Behind the gears of a kitchen machine the housing is open, and fingers, water and flour must be kept out. The opening lies between two flat uprights 166 mm apart, their rear edges rounded to a 4 mm radius. Sizes are from the bottom edge of the housing's rear plane.

- A front cover closes the front and top. The underside of its top sheet is 134 mm up and reaches to the rear plane.
- A flat bottom cover closes the underside.
- M5 x 6 screws come from outside through each 2 mm upright, 12 mm forward, 14 and 119 mm up.
- Two more come from below through the 1 mm bottom cover, 61 mm either side of the middle, 12 mm forward.
- Inside, the gear wheel comes within 6.5 mm of the rear plane, and the gearbox casting fills the sides from 28 mm forward.
- No load but handling. The screws come out for greasing, and nobody can reach a loose nut.
- The machine is stainless and is wiped down wet. 4,000 a year.

With no load to carry, 1 mm 304 sheet is enough, and it leaves 5.5 mm to the gear wheel. I cut it flat and fold it into a shallow tray, 166 mm wide and 134 mm high.

The two sides and the bottom have flanges 21 mm deep. That puts the screws, 12 mm in, well inside the flange, and stops 7 mm short of the casting. The top flange is only 12 mm, because it has no screws: it tucks under the front cover's top sheet and closes the joint against drips.

One millimetre of sheet holds little more than one turn of an M5 thread, and loose nuts are ruled out. So the flanges have six 6.4 mm holes for pressed-in clinch nuts, two in each side and two in the bottom.

The bends have a 1.5 mm inside radius. The side flanges stop short of the top and bottom bends, so the corners fold without tearing. Left open, this would be a hole 2.5 mm wide and 3.5 mm high in the back at each of the four corners, which would stop a finger but not water or flour. So the corners are welded shut after folding, out to the full 166 mm width, and ground flush. The weld also runs round the bend and 6 mm forward along the side, because the uprights' rounded edges meet the cover only from 4 mm forward, and water would get in past a weld in the back alone. The gap is wide for 1 mm sheet, so it is TIG-welded with filler over a copper block.

CAD program (CadQuery, mm):

```python
"""Rear cover."""

import cadquery as cq

COVER_T = 1
SPAN, DEPTH, TOP_Z = 166, 128, 520
COVER_R, COVER_Z = 1.5, 385
COVER_FLANGE = 21
SCREW_X, SCREW_Y, SCREW_Z = 61, 52, (399, 504)
REAR_LAP, CLINCH_HOLE = 12, 6.4
CORNER_WELD = 6  # how far the corner welds run forward from the rear plane
COVER_H = TOP_Z - COVER_Z

height = COVER_H - COVER_T
top = REAR_LAP

t, bend, inset = COVER_T, COVER_T + COVER_R, DEPTH / 2 - SCREW_Y
relief = bend + t
half = SPAN / 2

# Back with the bottom flange and the top lap
folded = (
    cq.Workplane("YZ", origin=(bend - half, 0, 0))
    .moveTo(COVER_FLANGE, 0)
    .lineTo(COVER_FLANGE, t)
    .lineTo(bend, t)
    .tangentArcPoint((t, bend), relative=False)
    .lineTo(t, height - bend)
    .tangentArcPoint((bend, height - t), relative=False)
    .lineTo(top, height - t)
    .lineTo(top, height)
    .lineTo(bend, height)
    .tangentArcPoint((0, height - bend), relative=False)
    .lineTo(0, bend)
    .tangentArcPoint((bend, 0), relative=False)
    .close()
    .extrude(SPAN - 2 * bend)
)

# Full-width edge of the top lap
lap = cq.Workplane("XY", origin=(0, relief, height - t)).box(
    SPAN, top - relief, t, centered=(True, False, False)
)

# Back with the side flanges
sides = (
    cq.Workplane("XY", origin=(0, 0, relief))
    .moveTo(-half, COVER_FLANGE)
    .lineTo(-half, bend)
    .tangentArcPoint((bend - half, 0), relative=False)
    .lineTo(half - bend, 0)
    .tangentArcPoint((half, bend), relative=False)
    .lineTo(half, COVER_FLANGE)
    .lineTo(half - t, COVER_FLANGE)
    .lineTo(half - t, bend)
    .tangentArcPoint((half - bend, t), relative=False)
    .lineTo(bend - half, t)
    .tangentArcPoint((t - half, bend), relative=False)
    .lineTo(t - half, COVER_FLANGE)
    .close()
    .extrude(height - 2 * relief)
)

# Corners, welded shut after folding and ground flush; elsewhere this tray coincides with the sheet
outer = (
    cq.Workplane("XY")
    .box(SPAN, CORNER_WELD, height, centered=(True, False, False))
    .faces("<Y")
    .edges()
    .fillet(bend)
)
inner = (
    cq.Workplane("XY", origin=(0, t, t))
    .box(SPAN - 2 * t, CORNER_WELD, height - 2 * t, centered=(True, False, False))
    .faces("<Y")
    .edges()
    .fillet(COVER_R)
)
corners = outer.cut(inner)

# Clinch holes in the bottom and side flanges
bottom_holes = (
    cq.Workplane("XY")
    .pushPoints([(x, inset) for x in (-SCREW_X, SCREW_X)])
    .circle(CLINCH_HOLE / 2)
    .extrude(t)
)
side_holes = (
    cq.Workplane("YZ", origin=(-half, 0, 0))
    .pushPoints([(inset, z - COVER_Z) for z in SCREW_Z])
    .circle(CLINCH_HOLE / 2)
    .extrude(SPAN)
)

result = folded.union(lap).union(sides).union(corners).cut(bottom_holes).cut(side_holes)
```
